This is the tilting link of a 12 kg robot's wrist. It swings ±110° in a fork and houses the last axis's motor. Datum: the wrist centre; x forward, y along the swing axis.

- Fork: cheeks at y = ±45 round the pivot. Its throat is at x = −59 at mid-height, −77 at 44 up or down, −88 at 70.
- Reducer at −y: output face at y = −31, Ø48, six M4 on Ø26, a Ø6 dowel 19 off centre. Its case is Ø62 up to 3 mm short of that face. Peak torque 56 N m.
- Pivot at +y: Ø50 spigot ending at y = 41, four M3 on Ø43, Ø36 cable bore.
- Front: a nose with Ø64 spigot, x = 67 to 76, sixteen M3 on Ø71.
- Motor: 40 square, x = −33 to 67, plugs to y = 28. It goes in from the front.
- Zero gauge: two Ø4 pins, 30 apart, enter from below. One pair of holes is here at y = 22 and in the fork at y = 52, the other here at x = 72 and in the tool flange at x = 102.

Coolant, 0 to 45 °C. 300 a year.

The throat shapes the outside. A back of radius 52 about the swing axis passes it with 7 mm to spare at any angle. The front is square and 104 high, to carry the nose; at full swing its flat comes round to the throat, and clears it by 3 mm. The cast flanks are 80 apart; the side bosses, faced at ±44, pass the cheeks by 1 mm. The round front boss of radius 44 would also pass by 1 mm as cast, but the errors of a sand casting can use that up. So its sides are milled too, at y = ±43.5, and pass the cheeks by 1.5 mm; a cut at ±44 would only graze the boss and leave no flat.

Inside, one core forms the motor's room and a side channel, so the motor slides in with its plugs on. The same core opens toward the pivot for the cables.

The reducer's six screws are driven from the pivot's side, before the pivot and motor go in: their heads span 33 mm and pass the Ø36 bore. A dowel can take the whole peak: 56 N m / 19 mm = 2950 N, or 61 MPa over 8 mm of Ø6 hole.

The axes behind it must lift this link, so it is aluminium. A356-T6, sand cast, suits a cored shape at 300 a year. It is milled from both sides and the front, its two zero holes are reamed from below, and then it is painted.

The model, in CadQuery:

```python
"""Wrist body."""

import cadquery as cq

STOCK = 3  # on cast faces that are machined
DRAFT = 1.5
LEAD_IN = 0.6  # chamfer at seats and spigots
PITCH = {3: 0.5}
TAP_DRILL = {3: 2.5}
CLEAR = {4: 4.5}

# The reducers' seats are on z = 0 and their output faces look to +z.
J5_REDUCER_THICK, J5_REDUCER_BODY, J5_REDUCER_OUT_Z, J5_REDUCER_OUT_D = 7, 62, 30, 48
J6_REDUCER_CIRCLE, J6_REDUCER_SCREWS = 71, 16
OUTPUT_SPIGOT = 2  # the reducer's output face enters this link by 0.5 less
DOWEL = 6
ZERO_PIN, ZERO_SPAN = 4, 30
J5_SEAT = -54  # y of the fork's face on which the reducer's flange bears
J5_BEARING = (50, 65, 7)
J5_ZERO_Y = 52
WRIST_HALF, WRIST_R, WRIST_SIDE, WRIST_FRONT, WRIST_FACE = 40, 52, 44, 70, 76
J5_OUT_Y = J5_SEAT - J5_REDUCER_THICK + J5_REDUCER_OUT_Z
J5_OUT_CIRCLE, TRUNNION_CIRCLE, TRUNNION_BORE, TRUNNION_Y = 26, 43, 36, 41
NOSE_PILOT = 64
NOSE_BACK = 67
PLUG_WAY, PLUG_WAY_Y, J6_ZERO_X = (14, 18, 4), 24, 72  # the motor's plugs slide in along a channel


def tapped(points, size, depth):
    """A tapped hole is drilled three pitches past its thread."""
    thread = points.circle(size / 2).extrude(-depth)
    drilled = points.circle(TAP_DRILL[size] / 2).extrude(-(depth + 3 * PITCH[size]))
    return thread.union(drilled)


# The wrist body's outside: a round back, a square front with bevelled edges, and three bosses.
wrist = (
    cq.Workplane("XZ")
    .moveTo(0, -WRIST_R)
    .lineTo(WRIST_FRONT, -WRIST_R)
    .lineTo(WRIST_FRONT, WRIST_R)
    .lineTo(0, WRIST_R)
    .threePointArc((-WRIST_R, 0), (0, -WRIST_R))
    .close()
    .extrude(WRIST_HALF, taper=DRAFT)
    .faces("<Y")
    .edges("not >X")
    .chamfer(9)
    .mirror("XZ", union=True)
)

side_bosses = (
    cq.Workplane("XY")
    .polyline([
        (0, -WRIST_SIDE - STOCK),
        (38, -WRIST_SIDE - STOCK),
        (39.5, 0),
        (38, WRIST_SIDE + STOCK),
        (0, WRIST_SIDE + STOCK),
    ])
    .close()
    .revolve(360, (0, 0, 0), (0, 1, 0))
    .intersect(cq.Workplane("XY").box(100, 2 * WRIST_SIDE, 100))
)

# as cast the front boss could touch the fork's cheeks
front_boss = (
    cq.Workplane("XY")
    .polyline([(51, 0), (51, 43), (53, 44), (WRIST_FACE, 44), (WRIST_FACE, 0)])
    .close()
    .revolve(360, (0, 0, 0), (1, 0, 0))
    .intersect(cq.Workplane("XY").box(200, 2 * (WRIST_SIDE - 0.5), 100))
)

wrist = wrist.union(side_bosses).union(front_boss)

# room for the motor and its plugs, open at the front
room = (
    cq.Workplane("YZ", origin=(-38, 1.5, 0))
    .rect(49, 48)
    .extrude(WRIST_FACE + 38 + 10)
    .edges("|X")
    .fillet(12)
)
plug_way = (
    cq.Workplane("YZ", origin=(-33, PLUG_WAY_Y, 0))
    .rect(PLUG_WAY[0], PLUG_WAY[1])
    .extrude(WRIST_FACE + 33 + 10)
    .edges("|X")
    .fillet(PLUG_WAY[2])
)
wrist = wrist.cut(room).cut(plug_way)

# reducer recess and output seat
recess_y = J5_OUT_Y - OUTPUT_SPIGOT + 0.5
recess_r = J5_REDUCER_BODY / 2 + 1
output_r = J5_REDUCER_OUT_D / 2
reducer_recess = (
    cq.Workplane("XY")
    .polyline([
        (0, -WRIST_SIDE),
        (recess_r, -WRIST_SIDE),
        (recess_r, recess_y),
        (output_r + LEAD_IN, recess_y),
        (output_r, recess_y + LEAD_IN),
        (output_r, J5_OUT_Y),
        (0, J5_OUT_Y),
    ])
    .close()
    .revolve(360, (0, 0, 0), (0, 1, 0))
)
wrist = wrist.cut(reducer_recess)

# output screw holes, their recesses, and the dowel hole
output_holes = (
    cq.Workplane("XZ", origin=(0, J5_OUT_Y, 0))
    .polarArray(J5_OUT_CIRCLE / 2, 30, 360, 6)
    .circle(CLEAR[4] / 2)
    .extrude(-10)
)
output_recesses = (
    cq.Workplane("XZ", origin=(0, J5_OUT_Y + 4, 0))
    .polarArray(J5_OUT_CIRCLE / 2, 30, 360, 6)
    .circle(4)
    .extrude(-8)
)
# takes the peak torque
dowel_hole = cq.Workplane("XZ", origin=(-19, J5_OUT_Y, 0)).circle(DOWEL / 2).extrude(-10)
wrist = wrist.cut(output_holes).cut(dowel_hole).cut(output_recesses)

# trunnion seat and cable way
trunnion_r = J5_BEARING[0] / 2
trunnion_seat = (
    cq.Workplane("XY")
    .polyline([
        (0, WRIST_SIDE),
        (trunnion_r + LEAD_IN, WRIST_SIDE),
        (trunnion_r, WRIST_SIDE - LEAD_IN),
        (trunnion_r, TRUNNION_Y),
        (TRUNNION_BORE / 2, TRUNNION_Y),
        (TRUNNION_BORE / 2, TRUNNION_Y - 22),
        (0, TRUNNION_Y - 22),
    ])
    .close()
    .revolve(360, (0, 0, 0), (0, 1, 0))
)
trunnion_screws = cq.Workplane("ZX", origin=(0, TRUNNION_Y, 0)).polarArray(TRUNNION_CIRCLE / 2, 45, 360, 4)
wrist = wrist.cut(trunnion_seat).cut(tapped(trunnion_screws, 3, 12))

# nose seat and threads
nose_r = NOSE_PILOT / 2
nose_seat = (
    cq.Workplane("XY")
    .polyline([
        (WRIST_FACE, 0),
        (WRIST_FACE, nose_r + LEAD_IN),
        (WRIST_FACE - LEAD_IN, nose_r),
        (NOSE_BACK - 1, nose_r),
        (NOSE_BACK - 1, 0),
    ])
    .close()
    .revolve(360, (0, 0, 0), (1, 0, 0))
)
nose_screws = cq.Workplane("YZ", origin=(WRIST_FACE, 0, 0)).polarArray(
    J6_REDUCER_CIRCLE / 2, 11.25, 360, J6_REDUCER_SCREWS
)
wrist = wrist.cut(nose_seat).cut(tapped(nose_screws, 3, 13))

# axis 5 and axis 6 zero holes
j5_zero = cq.Workplane("XY", origin=(0, J5_ZERO_Y - ZERO_SPAN, -WRIST_R - 1)).circle(ZERO_PIN / 2).extrude(8)
j6_zero = cq.Workplane("XY", origin=(J6_ZERO_X, 0, -WRIST_SIDE - 1)).circle(ZERO_PIN / 2).extrude(6)
wrist = wrist.cut(j5_zero).cut(j6_zero)

result = wrist
```
